- A cross member under the floor of a tricycle's passenger body; it ties the body to the frame.
- Datum: y from the centre line, z from the top of the frame's rails.
- Ends meet the inner faces of the body's side tubes at y = ±240. These tubes are 25 mm high and also start at z = 0.
- The floor sheet lies on top, at z = 25.
- Two frame rails, 25 mm wide, pass beneath at y = ±85. At each crossing an M8 bolt goes straight down through both, inside a 12 mm spacer sleeve.
- Load: the axle's outer bearings push the side tubes up at y = ±252.5, with 610 N for each end of this piece, doubled over potholes. The bolts hold it down.
- Wet and dirty from below.
- Two in each tricycle, 20,000 a year.

The bearer is bent upward about its bolts. Its arm from bolt to load is 252.5 − 85 = 167.5 mm, so 610 N makes 102 N·m, right where the sleeve's hole weakens it.

The height is given, so I take 25 mm square tube and choose the wall. At 1.5 mm the section through the 12.1 mm holes keeps about 590 mm³: 173 MPa, or 346 MPa doubled. That just stays under the 355 MPa of S355, without counting the sleeve welded into the hole. A 1.2 mm wall would reach about 415 MPa, and S235 would yield at either wall.

The piece is sawn square to 480 mm, so that it fits between the side tubes for welding, and drilled through at y = ±85. The holes have 0.1 mm of play on the sleeves. Powder coat follows after welding.

The model, in CadQuery:

```python
"""Floor bearer, drawn from the centre of its right end (y = -240 in the brief): here z runs along it to the left, and y points down."""

import cadquery as cq

SIDES = (-1, 1)  # right, left
RAIL = 25
RAIL_Y = 85
BODY_Y = 265
BODY_SLEEVE_D = 12

RAIL_SECTION = (RAIL, RAIL, 2.5)
WALL = 1.5
LENGTH = 2 * (BODY_Y - RAIL)

depth, width, corner = RAIL_SECTION
bore = (
    cq.Workplane("XY")
    .rect(depth - 2 * WALL, width - 2 * WALL)
    .extrude(LENGTH)
    .edges("|Z")
    .fillet(corner - WALL)
)
sleeve_holes = (
    cq.Workplane("XZ")
    .pushPoints([(0, LENGTH / 2 + s * RAIL_Y) for s in SIDES])
    .circle((BODY_SLEEVE_D + 0.1) / 2)
    .extrude(RAIL, both=True)
)

result = (
    cq.Workplane("XY")
    .rect(depth, width)
    .extrude(LENGTH)
    .edges("|Z")
    .fillet(corner)
    .cut(bore)
    .cut(sleeve_holes)
)
```
